Behind the motor of a robot joint, this plate holds the shaft's rear bearing, which must locate the shaft both ways against 120 N of gear thrust. From the joint's output face, the housing offers a seat at z = 80, open to 106.8 mm, a 76 mm centring bore below it, and four M3 threads on 96 mm at 45°, 135°, 225° and 315°. The bearing, 37 mm across, fills z = 75 to 82, and a 1 mm clamp ring of 54 mm, with four M2 on 48 mm at the same angles, lies on it. Below, the rotor ends at z = 73.5 and the windings, from 56 mm across outward, at z = 76.5. A 6 mm brake pin passes at radius 42.5, 105°; its 14 mm head comes to rest at z = 84. An 80 mm star turns above from z = 87.7, and wires pass outside radius 42 at 0° and 270°. It runs dry inside the closed joint; make 9,000 yearly.

What matters is that the bearing sits true to the stator, so its seat and the 75.96 mm spigot are turned on one axis. 6061-T6 is ample: the ledge under the bearing, 1 mm thick, sees 120 / (π × 37 × 1) = 1 MPa of shear.

The hub reaches down to z = 74, inside the windings and 0.5 mm off the rotor. The 4 mm plate stays above them, with its spigot 2 mm clear.

The recess for the clamp ring ends at z = 81.8, 6.8 ± 0.03 mm above the ledge, so a bearing of full width stands 0.2 mm proud and the ring nips it before it touches the plate. A normal 6805 may be up to 0.12 mm narrower than its 7 mm: with a nip of only 0.1 mm, the narrowest would lie 0.02 mm below the recess's floor, where the ring couldn't clamp it and the shaft could shift. With 0.2 mm, every bearing stands at least 0.05 mm proud. The M2 threads get 3.3 mm of metal.

The pin's hole is 7.2 mm, wide enough that the plate never guides the pin; its head lands on the plate's top. Two notches of 10 mm radius start 2 mm outside the star, so wires in them pass it clear.

The model, in CadQuery:

```python
"""Large bearing plate."""

import math
import cadquery as cq

close_play, seat_play = 0.02, 0.01  # on the radius
ledge_t, ledge_w, nip, clamp_land = 1, 1.5, 0.2, 3  # the rear bearing locates the shaft both ways: a ring clamps it on the plate's ledge, even if it is 0.12 narrow
spigot = 1.5

post_r, posts = 48, (45, 135, 225, 315)
bearing_r, bearing_w, rear_bearing_z = 18.5, 7, 75
clamp_screw_r, clamp_screws = 24, (45, 135, 225, 315)  # the gear pulls or pushes the shaft with up to 120 N
stator_r = 38
plate_r, plate_z, plate_t, plate_hub_r, notch_r = 53, 80, 4, 22.5, 10
star_r = 40
pin_r, pin_angle, pin_d = 42.5, 105, 6
motor_angle = 270

STAR_CLEAR = 2

seat_r = bearing_r + seat_play  # H7
plate_top = plate_z + plate_t
clamp_z, clamp_r = rear_bearing_z + bearing_w, clamp_screw_r + clamp_land


def polar(r, angle):
    return r * math.cos(math.radians(angle)), r * math.sin(math.radians(angle))


def plate_notches():
    """Where the through wires and the motor's leads pass the bearing plate, clear of the brake star."""
    return [polar(star_r + STAR_CLEAR + notch_r, angle) for angle in (0, motor_angle)]


hub, foot, spigot_r = plate_hub_r, rear_bearing_z - ledge_t, stator_r - close_play
bore, recess, floor = bearing_r - ledge_w, clamp_r + 0.3, clamp_z - nip
spigot_z = plate_z - spigot
bevel, lead_in = 0.3, 0.4

piece = (
    cq.Workplane("XZ")
    .polyline([
        (bore, foot),
        (hub - bevel, foot), (hub, foot + bevel),
        (hub, spigot_z),
        (spigot_r - bevel, spigot_z), (spigot_r, spigot_z + bevel),
        (spigot_r, plate_z),
        (plate_r - bevel, plate_z), (plate_r, plate_z + bevel),
        (plate_r, plate_top),
        (recess + bevel, plate_top), (recess, plate_top - bevel),
        (recess, floor),
        (seat_r + lead_in, floor), (seat_r, floor - lead_in),
        (seat_r, rear_bearing_z),
        (bore, rear_bearing_z),
    ])
    .close()
    .revolve(360, (0, 0, 0), (0, 1, 0))
)

# M2 for the clamp ring
screw_holes = (
    cq.Workplane("XY", origin=(0, 0, foot))
    .pushPoints([polar(clamp_screw_r, a) for a in clamp_screws])
    .circle(1)
    .extrude(floor - foot)
)

plate = cq.Workplane("XY", origin=(0, 0, plate_z))
post_holes = plate.pushPoints([polar(post_r, a) for a in posts]).circle(1.7).extrude(plate_t)
pin_hole = plate.pushPoints([polar(pin_r, pin_angle)]).circle(pin_d / 2 + 0.6).extrude(plate_t)
notches = plate.pushPoints(plate_notches()).circle(notch_r).extrude(plate_t)

result = piece.cut(screw_holes).cut(post_holes).cut(pin_hole).cut(notches)
```
